- Leads three 2.3 mm wires through a robot joint, and carries the output's rotation back to an encoder.
- Datum: the front face of the output flange's web; positions count rearward.
- The flange's bore is 22.8 mm, from 0 to 11 mm; the tube must turn with it, without play.
- Lip seal for a 22 mm shaft at 38.5 to 45.5 mm, with grease ahead of it.
- Motor shaft round the tube: bore 23 mm, from 46 to 118.8 mm, 2,020 rpm relative to it.
- Bearing, bore 20 mm, at 119.3 to 123.3 mm. Encoder ring, bore 20 mm, at 127.3 to 131.3 mm, locked by two M2.5 set screws.
- The drive board starts at 132.8 mm.
- Flange and tube must draw out forward together for repair.
- The wires twist as the joint turns.
- 500 a year.

Drawing out forward decides the shape: every diameter must shrink toward the rear. The tube steps from 22.75 mm in the flange, where it is bonded, to 21.99 mm under the seal and 19.99 mm in the bearing and encoder ring. A 3 mm taper before the last step eases the seal's lip over it on assembly.

The encoder ring's set screws raise burrs. On a plain 19.99 mm seat these could jam the tube when it is drawn out, for they must pass the bearing with only 0.005 mm a side. So the screws bear on two flats at right angles, 0.2 mm deep and 5 mm long from the rear end, which leave 0.8 mm of wall there. At the edge of a screw's 1.5 mm point, a burr has 0.17 mm of height before it reaches the seat's diameter. The ring is turned on the tube until its screws face the flats, whose own edges are deburred, since they pass the bearing too.

The lip runs at π × 0.022 × 33.7 = 2.3 m/s, so the tube is turned from 42CrMo4, hardened under the seal and ground. It clears the spinning shaft by 0.5 mm a side.

An 18 mm bore leaves the wires free to twist, with 1 mm of wall at the rear, and 0.8 mm under the set screws. That is enough, because the tube carries only friction from seal and bearing, and the encoder ring's set screws, which hold nothing but that ring, are tightened lightly.

A 25 mm collar stops it against the flange and sets its length position. The mouth there is rounded at 1.7 mm and the rear one at 0.5 mm, so neither edge cuts the insulation.

The part in CadQuery (millimetres):

```python
"""Elbow cable tube. Z = 0 is the joint's output face; the brief's datum, the front face of the flange's web, lies at Z = 16.5, and rearward is +Z."""

import cadquery as cq

CENTRING = 0.005  # a side: the seats that centre the gear's mesh, its bearings and the encoder rings; housing and casing are warmed to take theirs
BOND = 0.025  # a side: glue line of stators, rotors, cable tubes and link rings
LEAD = 0.5  # lead-in chamfer
EDGE = 0.3  # broken edge
RING_GAP = 0.5  # from brake to motor encoder ring, and from that to the output's ring
RIDE_HEIGHT = 0.3  # of a read head over its ring
SHIM_T = 1
CHIP_H = 1.2  # the output's read head
WASHER_TRAVEL = 0.3  # left in the wave washer, for the growth of shaft and casing
RING_PILOT = 1  # of the motor encoder ring, in the shaft
FLAT_DEPTH, FLAT_L = 0.2, 5  # under the output ring's set screws: keeps their burrs below the seat, which must pass the bearing; edges deburred

# output flange
socket_z = 16.5
web_z = socket_z + 7
pilot_l = 4

# strain wave gear
spacer_z = web_z + 13
boss_z = spacer_z - 1
ring_z = boss_z + 28
plate_z = ring_z + 14

# motor cartridge
stack = 22
winding_h = 5.5
front_wide = 7  # 6806: floats on the wave washer
seal_w = 4
lip_t = 1.5
washer_t = 0.5
washer_z = plate_z + lip_t + seal_w
front_z = washer_z + washer_t + WASHER_TRAVEL
stack_z = front_z + front_wide + 0.5
bottom_z = stack_z + stack + winding_h + 1
brake_z = bottom_z + 5.5

# cable tube
tube_r, tube_bore_r = 11, 9
tube_seat_r, collar_r, collar_t = 11.4, 12.5, 2
steady_bore_r, steady_wide = 20 / 2, 4  # 6704: carries the tube's end, in the shaft's tail

# brake, encoders and board
brake_end = brake_z + 15
post_h = 8
board_z = brake_end + SHIM_T + post_h
shaft_end = brake_end + RING_GAP
steady_z = shaft_end - RING_PILOT - steady_wide
output_track_z = board_z - CHIP_H - RIDE_HEIGHT  # the face of the encoder ring

# The ground radii: in the flange, under the lip seal, and in the bearing and encoder ring.
seat, track, end = tube_seat_r - BOND, tube_r - CENTRING, steady_bore_r - CENTRING

# Its end slides in its bearing, so that it draws out with the flange.
front, step, top = socket_z - collar_t, steady_z - 1, output_track_z
piece = (
    cq.Workplane("XZ")
    .polyline([
        (tube_bore_r, front),
        (collar_r, front),
        (collar_r, socket_z),
        (seat, socket_z),
        (seat, web_z + pilot_l - 1),
        (track, web_z + pilot_l),
        (track, step - 3 * (track - end)),
        (end, step),
        (end, top),
        (tube_bore_r, top),
    ])
    .close()
    .revolve(360, (0, 0, 0), (0, 1, 0))
)
piece = piece.faces("<Z").edges(cq.selectors.RadiusNthSelector(-1)).chamfer(EDGE)
piece = piece.faces(">Z").edges(cq.selectors.RadiusNthSelector(-1)).chamfer(EDGE)

# Both mouths are rounded for the wires.
piece = piece.faces("<Z").edges(cq.selectors.RadiusNthSelector(0)).fillet(collar_t - 0.3)
piece = piece.faces(">Z").edges(cq.selectors.RadiusNthSelector(0)).fillet(LEAD)

flat_r = end - FLAT_DEPTH
flats = (
    cq.Workplane("XY", origin=(0, 0, output_track_z - FLAT_L))
    .polarArray(flat_r, 180, 90, 2)  # at right angles, like the screws
    .rect(flat_r, flat_r, centered=(False, True))
    .extrude(FLAT_L)
)

result = piece.cut(flats)
```
